Each of a gripper's two air cylinders needs an end piece that guides the 13.97 mm stainless piston rod, holds 6 bar and keeps grinding dust out, which makes 4,000 a year. Measured inward from the beam's end face, the cylinder's mouth is 38 mm wide for 4.5 mm and holds a circlip whose inner face lies at 4.5 mm, the bore beyond narrows in a cone to 36 mm at 7.6 mm, a spring presses the piston against this piece at 30 mm with 240 N until air draws it in, and the air port lies at 38 mm. A side load of 100 N acts on the rod 19 mm outside the beam, and the piston gives the rod its second support at 50 mm.

The rod slides in this piece under side load, so it is a bearing as well as a plug. Brass C360 runs well on stainless steel and turns quickly from bar.

The side load gives 100 × (19 + 50) / 34 = 203 N at the guide. Between its two 0.5 mm chamfers the 14 mm bore guides the rod over 16.5 mm, so the pressure is only 203 / (14 × 16.5) = 0.9 MPa.

At the inner end a 22 mm recess, 5 mm deep, takes a lip seal against the air. At the outer end a 20 mm recess, 3 mm deep, takes a wiper against dust.

Outside, the gland is 35.92 mm and slides into the 36 mm bore. A 31.2 mm groove squeezes a 3 mm O-ring to 2.4 mm.

The gland is 25.5 mm long and fills the space from circlip to piston. At 6 bar the air pushes it outward with 864 mm² × 0.6 = 518 N, and its flat outer face rests on the circlip. Without air the spring still pushes it outward with 240 N, so a press must hold the gland in while the circlip is set or taken out.

The model, in build123d:

```python
"""Gland. z = 0 is the beam's end face and z points out of the beam, so depths into the cylinder are negative."""

import math
from types import SimpleNamespace as Sizes
from build123d import *

WAYS = {"+x": (1, 0, 0), "-x": (-1, 0, 0), "+y": (0, 1, 0), "-y": (0, -1, 0), "+z": (0, 0, 1), "-z": (0, 0, -1)}
HERE = Location()
UP = (Align.CENTER, Align.CENTER, Align.MIN)
LEAD_IN = 0.5
SLIP = 0.08  # a pilot is so much smaller than its bore
BACKLASH = 0.03  # each tooth is thinned by this part of its module


def facing(way, x=0, y=0, z=0):
    """A place whose z points that way, out of the metal."""
    return Plane((x, y, z), (0, 1, 0) if "x" in way else (1, 0, 0), WAYS[way]).location


def at_angles(place, circle, angles):
    return [place * Rot(0, 0, angle) * Pos(circle / 2, 0) for angle in angles]


def ring(place, circle, count, start=0):
    return at_angles(place, circle, [start + 360 * k / count for k in range(count)])


def polar(radius, angle):
    return radius * math.cos(math.radians(angle)), radius * math.sin(math.radians(angle))


def stepped(start, outer, inner=None, rounds=None):
    """A turned shape from z = start on: each step is a diameter and the z at which it ends. rounds: the radius at a corner (diameter, z)."""
    return Sizes(start=start, end=outer[-1][1], outer=outer, inner=inner or [(0, outer[-1][1])], rounds=rounds or {})


UNION = Sizes(rotor=94, stator=108, height=34, skirt=12, ports=[(-17, 6), (5, -19)])
TOOL_PLATE = Sizes(side=100, corner=24, t=24)
TOOL_TOP = UNION.height + TOOL_PLATE.t
POST = Sizes(x=28, side=25, corner=3.5, height=140, apart=13, tenon=4, play=0.1)
BEAM_UNDER = TOOL_TOP + POST.height
CYLINDER = Sizes(bore=36, depth=92, rod=14, stroke=10, z=BEAM_UNDER + 23, mouth=38, lead_in=3, lead_angle=15)
GLAND = stepped(-30, [(CYLINDER.bore - SLIP, -22), (31.2, -18), (CYLINDER.bore - SLIP, -4.5)], [(22, -25), (CYLINDER.rod, -7.5), (20, -4.5)])


def outline(points):
    """A polygon; a third number rounds that corner."""
    area = sum(a[0] * b[1] - a[1] * b[0] for a, b in zip(points, [*points[1:], points[0]]))
    with BuildSketch() as sketch:
        Polygon(*[p[:2] for p in (points if area > 0 else points[::-1])], align=None)
        for x, y, radius in (p for p in points if len(p) > 2 and p[2]):
            fillet(sketch.vertices().sort_by_distance((x, y, 0))[0], radius)
    return sketch.sketch.face()


def spin(points, place=HERE, mode=Mode.ADD):
    """Revolves an outline of (radius, z) about the place's z."""
    revolve(place * (Plane.XZ * outline(points)), Axis.Z.located(place), mode=mode)


def cut_round(sections):
    """Cuts each line of (radius, z), revolved, at all of its places."""
    cutters = []
    for line, places in sections:
        with BuildPart(mode=Mode.PRIVATE) as cutter:
            spin([(0, line[0][1]), *line, (0, line[-1][1])])
        cutters += [place * cutter.part for place in places]
    if cutters:
        add(cutters, mode=Mode.SUBTRACT)


def hole_line(holes):
    r, floor = holes.d / 2, -holes.depth
    drill = [(r - holes.pitch / 2, floor - 2 * holes.pitch), (r - holes.pitch / 2, floor)] if holes.pitch and not holes.through else []
    seat = [(holes.seat[0] / 2, z) for z in (0, holes.seat[1])] if holes.seat else []
    return [*drill, (r, floor), (r, 0), *seat]


def cut_holes(sets):
    cut_round([(hole_line(holes), holes.places) for holes in sets])


def contour(shape, inside=False):
    """The line of (radius, z) along a turned shape's outside or bore, with a lead-in on each free edge."""
    steps, out = (shape.inner, -1) if inside else (shape.outer, 1)
    points, start = [], shape.start
    for k, (d, end) in enumerate(steps):
        drops = [out * (d - steps[j][0]) / 2 if 0 <= j < len(steps) else math.inf for j in (k - 1, k + 1)]
        first, last = (d > 0 and drop > LEAD_IN and end - start > 2 * LEAD_IN and (d, z) not in shape.rounds for drop, z in zip(drops, (start, end)))
        points += [(d / 2 - out * LEAD_IN, start), (d / 2, start + LEAD_IN)] if first else [(d / 2, start)]
        points += [(d / 2, end - LEAD_IN), (d / 2 - out * LEAD_IN, end)] if last else [(d / 2, end)]
        start = end
    return points


def turn(shape):
    hollow = contour(shape, inside=True)
    spin([(r, z, shape.rounds.get((2 * r, z), 0)) for r, z in contour(shape) + hollow[::-1]])


def cut_clip_groove(groove):
    """A circlip's groove; its place is the outer flank."""
    seat, floor, width = groove.seat / 2, groove.clip.groove / 2, groove.clip.width
    spin([(seat, 0), (floor, 0), (floor, -width), (seat, -width)], groove.place, Mode.SUBTRACT)


def half_tooth(module, count, radius, shift=0, thin=BACKLASH):
    """Half the angle that a 20 degree involute tooth spans at a radius."""
    pressure = math.radians(20)
    there = math.acos(min(1, module * count / 2 * math.cos(pressure) / radius))
    thick = math.pi / 2 + 2 * shift * math.tan(pressure) - thin
    return math.degrees(thick / count + math.tan(pressure) - pressure - math.tan(there) + there)


def cut_teeth(teeth):
    """Cuts the gaps of a spur gear into its blank; a tooth lies on +x."""
    m, tip = teeth.module, teeth.tip / 2
    root, base = tip - 2.25 * m, m * teeth.count / 2 * math.cos(math.radians(20))
    radii = [max(root, base), (max(root, base) + tip) / 2, tip + 0.05 * m]
    angles = [half_tooth(m, teeth.count, r, teeth.shift, teeth.thin) for r in radii]
    with BuildLine(mode=Mode.PRIVATE) as tooth:
        for side in (1, -1):
            ThreePointArc(*[polar(r, side * a) for r, a in zip(radii, angles)])
            if base > root:
                Line(polar(root, side * angles[0]), polar(base, side * angles[0]))
        Line(polar(radii[2], angles[2]), polar(radii[2], -angles[2]))
        Line(polar(root, angles[0]), polar(root, 360 / teeth.count - angles[0]))
    gear = Wire([place * edge for place in ring(HERE, 0, teeth.count) for edge in tooth.edges()])
    extrude(Pos(0, 0, teeth.start) * Face(Wire.make_circle(tip + m), [gear]), teeth.end - teeth.start, dir=(0, 0, 1), mode=Mode.SUBTRACT)


def cut_keyway(shape, width, reach):
    with Locations((reach / 2, 0, shape.start)):
        Box(reach, width, shape.end - shape.start, align=UP, mode=Mode.SUBTRACT)


def cut_key_seats(key):
    with BuildSketch(*[Plane(facing("+x", key.floor, 0, z)) for z in key.at]) as seats:
        SlotOverall(key.length, key.width, rotation=90)
    extrude(seats.sketch, key.width, mode=Mode.SUBTRACT)


shape = GLAND
teeth = None
keyway = None
key = None
holes = ()
groove = None

with BuildPart() as piece:
    turn(shape)
    if groove:
        cut_clip_groove(groove)
    if keyway:
        cut_keyway(shape, *keyway)
    if key:
        cut_key_seats(key)
    cut_holes(holes)
    if teeth:
        cut_teeth(teeth)

result = piece.part
```
